A pair of equal side pieces turns an actuator's pull into the tilt of a glass-lifting head; one is wanted here. Measure from the tilt axis, forward and up, with the head upright. A 45 mm pivot tube crosses at zero. The actuator's 25 mm pin lies 128 mm behind and 162 mm above. The head's carrier is an L of 12 mm plate: the underside of its floor is 58 mm up, and the rear face of its back is 55 mm behind and rises to 242 mm. The actuator's rod pulls rearward with 9 kN on each piece, from about 15 degrees above level to 78 below. Yearly need: 200, for outdoor use.

One flat plate can join pivot, lever and carrier, so nothing has to be bent or built up. It is laser-cut from 10 mm S355.

The outline follows the carrier's L. It is welded for 127 mm under the floor and for the full 184 mm up the back, so the lever's pull enters the carrier along two long seams at right angles.

Round the lever pin the plate has a radius of 30 mm. The pin presses with 9,000 / (25 x 10) = 36 MPa, and the 35 mm of steel left beside the hole sees 26 MPa. Round the pivot the radius is 40 mm, with a 45.3 mm hole that slips over the tube for welding. Straight edges run off the rounds at a tangent and join them.

The pin's 25 mm hole is reamed after welding, so that it lines up with the one in the other plate.

CAD program (CadQuery, mm):

```python
"""Tilt cheek, drawn lying flat: Z is the tilt axis, X points forward and Y up on the upright head."""

import math
import cadquery as cq

WELD_GAP = 0.3  # play of a tube or boss in a cut hole
EYE_PIN_D = 25
BUSH_FLANGE = (44, 3)
BOSS_D, SIDE_PLAY = 45, 0.5
LUG_T = 10
LUG_RADIUS = 30
HEAVY_T = 12
BOOM_GAP = 160
PIVOT_TUBE_LENGTH = BOOM_GAP - 2 * (BUSH_FLANGE[1] + SIDE_PLAY)
LEVER_PIN, CHEEK_RADIUS, CHEEK_TOE, CHEEK_BELLY = (-128, 162), 40, 72, (-85, 35)
FORK_V = 58
FORK_BACK = -43
KNUCKLE_V = FORK_V + HEAVY_T + BUSH_FLANGE[1]
FORK_TOP_V = KNUCKLE_V + PIVOT_TUBE_LENGTH + BUSH_FLANGE[1] + 2 * SIDE_PLAY
FORK_HEIGHT = FORK_TOP_V + HEAVY_T - FORK_V


def tangent(point, centre, radius, side):
    """Where a line from point touches a circle; side 1 passes it on the left."""
    dx, dy = point[0] - centre[0], point[1] - centre[1]
    angle = math.atan2(dy, dx) - side * math.acos(radius / math.hypot(dx, dy))
    return centre[0] + radius * math.cos(angle), centre[1] + radius * math.sin(angle)


back, top = FORK_BACK - HEAVY_T, FORK_V + FORK_HEIGHT
toe, crown = (CHEEK_TOE, FORK_V), (back - 15, top)
boss_start = tangent(toe, (0, 0), CHEEK_RADIUS, 1)

result = (
    cq.Workplane("XY")
    .moveTo(*boss_start)
    .lineTo(*toe)
    .lineTo(back, FORK_V)
    .lineTo(back, top)
    .lineTo(*crown)
    .lineTo(*tangent(crown, LEVER_PIN, LUG_RADIUS, -1))
    .threePointArc(
        (LEVER_PIN[0] - LUG_RADIUS, LEVER_PIN[1]),
        tangent(CHEEK_BELLY, LEVER_PIN, LUG_RADIUS, 1),
    )
    .lineTo(*CHEEK_BELLY)
    .lineTo(*tangent(CHEEK_BELLY, (0, 0), CHEEK_RADIUS, -1))
    .threePointArc((0, -CHEEK_RADIUS), boss_start)
    .close()
    .extrude(LUG_T)
    .faces(">Z")
    .workplane(origin=(0, 0, LUG_T))
    .hole(BOSS_D + WELD_GAP)
    .pushPoints([LEVER_PIN])
    .hole(EYE_PIN_D)
)
```
